A firefighting robot has a welded steel hull with an open top. This part finishes the opening and carries the lid.

- The hull's 3 mm skin leaves 749 × 354 mm inside, with corners of 5 mm radius. Bulkheads and corner posts stand underneath and are cut to suit.
- The lid sits on a soft gasket that must be squeezed evenly against hose spray. It is held by 24 M6 screws that reach 6 mm below the hull's top edge.
- Screw places, from the centre of the opening: x ±42, ±126, ±210 and ±294 at y ±166; and y ±42 and ±126 at x ±363.5.
- A battery 290 long and 280 wide is lowered through, centred across the hull.
- The water cannon on the lid pushes back with 1,386 N, 229 mm above this part.
- 100 a year.

The lid needs a flat, threaded seat all round, and the battery needs a clear way through. I cut one closed ring from 6 mm S235 by laser. It welds to the hull's steel, and a single piece leaves no joint that crosses the gasket.

The outside is 749 × 354 mm with 5 mm corners, to fill the skin. The ring is 28 mm wide, which leaves an opening of 693 × 298 mm, so the battery passes with 9 mm on each side. The screws stand 11 mm from the outer edge and 17 mm from the inner one.

Six millimetres gives an M6 thread one diameter of engagement. That is enough: the recoil's moment is 1,386 × 0.229 = 317 N m, and over the 727 mm between the end rows it pulls with only 0.44 kN on a row of four. The threads are tapped after welding, which keeps heat and spatter away from them.

The model, in CadQuery:

```python
"""Hull rim. x runs forward, and the centre of the opening is at x = 65.5, y = 0; z = 0 is the underside, and the gasket lies on z = 6."""

import cadquery as cq

HULL_REAR = -312
HULL_FRONT = 443
HULL_HALF = 180
HULL_LENGTH, HULL_MID = HULL_FRONT - HULL_REAR, (HULL_FRONT + HULL_REAR) / 2
SKIN = 3
SKIN_BEND = 5
RIM = 6
RIM_WIDTH = 28
FRAME_SCREW_INSET = 14
FRAME_SCREW_PITCH = 84


def plan(inset, r, thickness):
    return (
        cq.Workplane("XY", origin=(HULL_MID, 0, 0))
        .box(HULL_LENGTH - 2 * inset, 2 * (HULL_HALF - inset), thickness, centered=(True, True, False))
        .edges("|Z")
        .fillet(r)
    )


FRAME_SCREWS = ([(HULL_MID + (k - 3.5) * FRAME_SCREW_PITCH, i * (HULL_HALF - FRAME_SCREW_INSET)) for k in range(8) for i in (-1, 1)]
                + [(x, (k - 1.5) * FRAME_SCREW_PITCH) for k in range(4) for x in (HULL_REAR + FRAME_SCREW_INSET, HULL_FRONT - FRAME_SCREW_INSET)])
thickness = RIM
inset = SKIN
screw = 6

rim = (
    plan(inset, SKIN + SKIN_BEND - inset, thickness)
    .cut(plan(SKIN + RIM_WIDTH, 10, thickness))
    .faces(">Z")
    .workplane(origin=(0, 0, 0))
    .pushPoints(FRAME_SCREWS)
    .hole(screw)
)

result = rim
```
